Design the striking blade of a 150 g combat robot. It lies flat on a spinning disc and hits other robots with its tips. Datum: spin axis, on the disc's top face.

- Turns clockwise seen from above, about 13,500 rpm in a fight and 20,000 at most.
- Disc: 50 mm across, with four M2.5 threads at (±21.6, ±4).
- A hub comes through from above. Its key is 7.97 mm round with flats 5.37 apart, 0.8 mm high; it must centre and drive the blade. Above the key a 10 mm shoulder, with a small turned radius in its corner, clamps down.
- Sweep radius no more than 50 mm.
- Balanced without added weights.
- One a year, plus whatever breaks.

Tips that hit at 63 m/s need hard, tough metal, so the blade is laser-cut from 1 mm hardened spring strip. Two hooks half a turn apart balance each other. They reach about 44.6 mm, and each is cut to an 8 mm radius on its leading side and ground at 30 degrees, leaving a 0.2 mm land so that the edge does not crumble.

The keyhole is milled to fit, 8 mm round with flats 5.4 apart. The flats drive, and they leave 2 mm of steel each side where a plain 8 mm hole would leave 1 mm. At 20,000 rpm each half pulls 2.5 g × 19 mm × 2,094² = 210 N, about 51 MPa there. Small reliefs clear the key's corners, and a 0.3 mm chamfer on the round ends clears the shoulder's radius.

The strip is 10 mm wide at the middle. Round ears widen it at the four 2.8 mm screw holes, which would otherwise break its edge.

CAD program (CadQuery, mm):

```python
"""Blade."""

from math import radians, sqrt, tan
import cadquery as cq

KEYHOLE_D, KEYHOLE_FLATS, KEYHOLE_RELIEF_R = 8, 5.4, 0.85  # in the blade, milled to size
KEYHOLE_CHAMFER, KEYHOLE_CHAMFER_ARC = 0.3, 70  # on its round ends, clears the radius under the hub's shoulder
BLADE_T, BLADE_TIP, BLADE_ROOT_W, BLADE_W = 1, 44.5, 10, 8.6
BLADE_SCREW_X, BLADE_SCREW_Y, BLADE_SCREW_HOLE, BLADE_EAR_R = 21.6, 4, 2.8, 2.6
HOOK_X, HOOK_Y, HOOK_R, HOOK_TIP_Y = 37, -8.2, 8, -2.4
BLADE_BACK_X, BLADE_BACK_R = 33, 14
BEVEL_ANGLE, BEVEL_LAND = 30, 0.2
BLADE_SCREWS = [(i * BLADE_SCREW_X, j * BLADE_SCREW_Y) for i in (1, -1) for j in (1, -1)]


def keyhole_sketch():
    """Round ends and two flats; its corners are relieved for the key's."""
    corner = cq.Vector(sqrt(KEYHOLE_D**2 - KEYHOLE_FLATS**2) / 2, KEYHOLE_FLATS / 2)
    relief = corner - (corner.normalized() + cq.Vector(0, 1)).normalized() * (KEYHOLE_RELIEF_R - 0.15)
    return (
        cq.Sketch()
        .circle(KEYHOLE_D / 2)
        .rect(2 * KEYHOLE_D, KEYHOLE_FLATS, mode="i")
        .rarray(2 * relief.x, 2 * relief.y, 2, 2)
        .circle(KEYHOLE_RELIEF_R)
        .reset()
        .clean()
    )


def blade_blank():
    """Two hooked tips, opposite each other."""
    shoulder = HOOK_X - sqrt(HOOK_R**2 - (BLADE_W / 2 + HOOK_Y) ** 2), -BLADE_W / 2
    throat = HOOK_X + sqrt(HOOK_R**2 - (HOOK_TIP_Y - HOOK_Y) ** 2), HOOK_TIP_Y
    tip, back = (BLADE_TIP + 0.5, HOOK_TIP_Y), (BLADE_BACK_X, BLADE_W / 2)
    half = (
        cq.Workplane("XY")
        .moveTo(*back)
        .lineTo(0, BLADE_ROOT_W / 2)
        .lineTo(0, -BLADE_ROOT_W / 2)
        .lineTo(*shoulder)
        .radiusArc(throat, HOOK_R)
        .lineTo(*tip)
        .radiusArc(back, -BLADE_BACK_R)
        .close()
        .extrude(BLADE_T)
    )
    half = half.edges("|Z").edges(">X").fillet(0.5)
    half = half.edges("|Z").edges(cq.selectors.NearestToPointSelector((*shoulder, BLADE_T / 2))).fillet(3)
    ears = cq.Workplane("XY").pushPoints(BLADE_SCREWS).circle(BLADE_EAR_R).extrude(BLADE_T)
    holes = cq.Workplane("XY").pushPoints(BLADE_SCREWS).circle(BLADE_SCREW_HOLE / 2).extrude(BLADE_T)
    keyhole = cq.Workplane("XY").placeSketch(keyhole_sketch()).extrude(BLADE_T)
    return (
        half.union(half.rotate((0, 0, 0), (0, 0, 1), 180))
        .union(ears)
        .edges("|Z")
        .filter(lambda e: 0.1 < abs(abs(e.Center().x) - BLADE_SCREW_X) < BLADE_EAR_R + 0.1)
        .fillet(1)
        .cut(holes)
        .cut(keyhole)
    )


blade, rise, c = blade_blank(), BLADE_T - BEVEL_LAND, KEYHOLE_CHAMFER

for x, y in ((HOOK_X, HOOK_Y), (-HOOK_X, -HOOK_Y)):  # ground edges of the hooks
    bevel = cq.Solid.makeCone(
        HOOK_R + 0.01, HOOK_R + rise / tan(radians(BEVEL_ANGLE)), rise, cq.Vector(x, y, BEVEL_LAND)
    )
    blade = blade.cut(cq.Workplane(obj=bevel))

chamfer = (
    cq.Workplane("XZ")
    .polyline(
        [
            (KEYHOLE_D / 2 - c, BLADE_T - 2 * c),
            (KEYHOLE_D / 2 + c, BLADE_T),
            (KEYHOLE_D / 2 - c, BLADE_T),
        ]
    )
    .close()
    .revolve(KEYHOLE_CHAMFER_ARC, (0, 0, 0), (0, 1, 0))
)
for turn in (0, 180):  # the keyhole's round ends are chamfered; the flats drive with their full height
    blade = blade.cut(chamfer.rotate((0, 0, 0), (0, 0, 1), turn - KEYHOLE_CHAMFER_ARC / 2))

result = blade
```
